The base of a bird cage is a flat frame that hangs from the front and back panels by screws. This rail is its long side, and there are two per cage: 40,000 a year.

Measured from the rail's middle and its outer face:
- The frame is 610 mm long outside. Its end members are 10 mm square; the corners are flush and closed.
- M4 blind rivet nuts sit at -203 and +203 mm, at mid-height, in the outer face. Each has a 5.9 mm body 10 mm long and a 6.9 mm head, and is set after an 80 µm coat.
- The screws reach 14.5 mm in from the outer face.
- Two tray bearers are welded to the inner face at -150 and +150 mm and bring 10 N each.

The rivet nut decides the holes. Drilled at 6.2 mm, they close to about 6.04 mm under the coat and still admit the 5.9 mm body; 6.0 mm would close to 5.84 mm and refuse it. The 6.9 mm head still covers the edge.

The rail is 10 mm square tube with a 1 mm wall, like the end members. From its outer face to the far wall is only 9 mm, less than the nut's 10 mm body, and the screw goes further still. So each hole is drilled through both walls.

The ends are mitred with the long side outward, which gives 610 mm overall and closed corners.

The bearers bring 10 N, 53 mm from the screws: 530 N·mm, or about 6 MPa. S235 mild steel, sawn and drilled, is enough.

CAD program (FreeCAD, mm):

```python
"""Deck rail. The origin is in the middle of the tube; the outer face is at y = -5."""

import FreeCAD as App
import Part
from FreeCAD import Vector

TUBE = 10
TUBE_WALL, TUBE_R = 1, 1.5
RIVET_NUT_HOLE = 6.2
CAGE_W = 610
RAIL_SCREWS = (-203, 203)


def rounded_bar(length, size, radius):
    """Square bar along x, centred on the origin, with its long edges rounded."""
    bar = Part.makeBox(length, size, size, Vector(-length / 2, -size / 2, -size / 2))
    long_edges = [e for e in bar.Edges if abs(e.Vertexes[0].X - e.Vertexes[1].X) > 1e-6]
    return bar.makeFillet(radius, long_edges)


def tube(length, size=TUBE):
    """Square tube along x. Mitred ends have their short side toward +y."""
    bore = size - 2 * TUBE_WALL
    outer = rounded_bar(length, size, TUBE_R)
    inner = rounded_bar(length, bore, TUBE_R - TUBE_WALL)

    middle = (length - size) / 2
    outline = Part.makePolygon([
        Vector(-middle - size, -size, -size),
        Vector(middle + size, -size, -size),
        Vector(middle - size, size, -size),
        Vector(-middle + size, size, -size),
        Vector(-middle - size, -size, -size),
    ])
    mitres = Part.Face(outline).extrude(Vector(0, 0, 2 * size))
    return outer.cut(inner).common(mitres)


length = CAGE_W
holes = [
    Part.makeCylinder(RIVET_NUT_HOLE / 2, TUBE + 3, Vector(x, -TUBE / 2 - 1, 0), Vector(0, 1, 0))
    for x in RAIL_SCREWS
]

result = tube(length).cut(holes)
Part.show(result)
```
